This beam crosses a machine's table, 3 mm above it, and guides a cloth frame sideways. With x from the machine's middle and y rearward, M4 screws hold it on blades at x ±565, y 25, 65 and 100. Along y 43 it takes a rail (M3 at 40 pitch over 760 mm, middle x −20), whose 16 mm high carriages carry a 3 mm plate out forwards. An 86 mm motor (1.7 kg, screws 69.6 mm square) stands on top at x 470, y 97, and its belt runs to an idler at x −430. Four M5 clinch nuts, pressed in from below at x −488 and −462, y 88 and 106, hold the idler. A post under the motor's front takes two M4 screws from below at x 450 and 490, y 62.2. The rail's end stops take M3 screws at x −438, −426, 386 and 398, y 43. The screws of the frame's belt clamp go in through the rear wall at x 117.5 and 142.5, 10 mm above the beam's underside, and a cable clip takes an M4 screw in that wall at x 550, 18 mm up. Switches sit at x −400 and 378, y 21. A screwed lid covers it from y 39 rearward. Fixed posts at x ±600 need a 25 mm finger gap. The beam bears 3 kg of parts spread along it and 25 N from the frame anywhere. We need 200 a year.

The finger gap sets the length: 1,150 mm. The same section runs the whole way, so I extrude it in 6063 and only saw, drill and tap it.

The section is an open tray, 127 mm wide with a 5 mm floor for the rail. The rear wall is 10 mm thick and 27 mm high, and takes the M4 lid screws and two of the motor's M5 screws in its top. The front lip is only 18 mm high. The carriages' plate runs from 21 to 24 mm, so it passes 3 mm under the lid and 3 mm over the lip.

The tray's second moment is about 43,000 mm⁴. With 6 kg spread over 1,130 mm, 25 N at midspan and the motor near one end it sags by less than 0.7 mm, well inside the 3 mm over the table. The tightest place is under the idler: its clinch nuts stand 2 mm out of the underside and leave 1 mm. So near the left blade the beam sags by only 0.2 mm, which leaves 0.8 mm for an uneven table.

A 12 mm hole near the right end takes the switch leads.

The part in CadQuery (millimetres):

```python
"""X beam."""

import cadquery as cq

CLEAR = {4: 4.5}  # ISO 273 clearance holes
CLINCH = {5: 6.4}  # holes for self-clinching nuts and standoffs
SLOT_X = 565
CLAMP_HOLES = (12.5, 10)
IDLER_RISE = 7
IDLER_PLATE_T = 8
IDLER_SLOT_X = -32
IDLER_BOLT_Y = 9
LUG_X = -58
MINI = dict(pitch=40, end=15)
END_STOP_SCREWS = (11, 23)
NEMA34 = dict(holes=34.8)
BLADE_Y = 65
BLADE_SCREWS = (-40, 0, 35)
X_BEAM_END = 575
X_BEAM_Y = (10, 137)
X_FLOOR, X_LIP, X_WALL, X_WALL_H = 5, 18, 10, 27
LID_SCREWS = [116 + 135 * k for k in range(-5, 4)]
X_MOTOR_X, X_MOTOR_Y, X_CENTRES = 470, 97, 900
LID_SCREW_Y, X_POST_Y = X_MOTOR_Y + NEMA34["holes"], X_MOTOR_Y - NEMA34["holes"]
X_POST_SCREWS, X_LEAD_PORT, X_LEAD_PORT_D, X_CLIP = (-20, 20), (534, 16), 12, (550, 18)
X_RANGE, X_SPAN, X_RAIL_Y = (-380, 80), 760, 43
X_BELT_H = X_FLOOR + IDLER_PLATE_T + IDLER_RISE
X_SWITCH_X = (-400, 378)
X_SWITCH_Y = 21
FRAME_X = 130
X_RAIL_X = FRAME_X + sum(X_RANGE) / 2


def both(size):
    return (-size, size)


def grid(xs, ys):
    """Every point that the listed x and y values give."""
    return [(x, y) for x in xs for y in ys]


def around(middle, offsets):
    return [middle + o for o in offsets]


def guide_holes(size, span, middle=0):
    return [middle - span / 2 + k * size["pitch"] for k in range(span // size["pitch"] + 1)]


def stop_holes(size, span, middle=0):
    return [middle + s * (span / 2 + size["end"] + x) for s in both(1) for x in END_STOP_SCREWS]


y0, y1 = X_BEAM_Y
idler = X_MOTOR_X - X_CENTRES
rail_screws = guide_holes(MINI, X_SPAN, X_RAIL_X) + stop_holes(MINI, X_SPAN, X_RAIL_X)

section = [
    (y0, 0),
    (y1, 0),
    (y1, X_WALL_H),
    (y1 - X_WALL, X_WALL_H),
    (y1 - X_WALL, X_FLOOR),
    (y0 + X_FLOOR, X_FLOOR),
    (y0 + X_FLOOR, X_LIP),
    (y0 + 1.5, X_LIP),
    (y0, X_LIP - 1.5),
]
beam = cq.Workplane("YZ").polyline(section).close().extrude(X_BEAM_END, both=True)

# floor, from its top face
beam = (
    beam.copyWorkplane(cq.Workplane("XY", origin=(0, 0, X_FLOOR)))
    .pushPoints(grid(rail_screws, [X_RAIL_Y]) + grid(X_SWITCH_X, [X_SWITCH_Y]))
    .hole(3, X_FLOOR)
    .pushPoints(grid(both(SLOT_X), around(BLADE_Y, BLADE_SCREWS)))
    .hole(CLEAR[4], X_FLOOR)
    .pushPoints(grid(around(idler, (IDLER_SLOT_X, LUG_X)), around(X_MOTOR_Y, both(IDLER_BOLT_Y))))
    .hole(CLINCH[5], X_FLOOR)
    .pushPoints([(X_MOTOR_X, X_MOTOR_Y)])
    .hole(18, X_FLOOR)
)

# post screws, countersunk from below; this plane takes (y, x)
beam = (
    beam.copyWorkplane(cq.Workplane("YX"))
    .pushPoints(grid([X_POST_Y], around(X_MOTOR_X, X_POST_SCREWS)))
    .cskHole(CLEAR[4], 9, 90, X_FLOOR)
)

# top of the wall
beam = (
    beam.copyWorkplane(cq.Workplane("XY", origin=(0, 0, X_WALL_H)))
    .pushPoints(grid(LID_SCREWS, [LID_SCREW_Y]))
    .hole(4, 12)
    .pushPoints(grid(around(X_MOTOR_X, both(NEMA34["holes"])), [LID_SCREW_Y]))
    .hole(5, 16)
)

# through the wall, from its inner face
beam = (
    beam.copyWorkplane(cq.Workplane("XZ", origin=(0, y1 - X_WALL, 0)))
    .pushPoints(grid(around(FRAME_X, both(CLAMP_HOLES[0])), [X_BELT_H - CLAMP_HOLES[1]]))
    .hole(7.5, X_WALL)  # for the belt clamp's screws
    .pushPoints([X_LEAD_PORT])
    .hole(X_LEAD_PORT_D, X_WALL)
    .pushPoints([X_CLIP])
    .hole(4, X_WALL)
)

result = beam
```
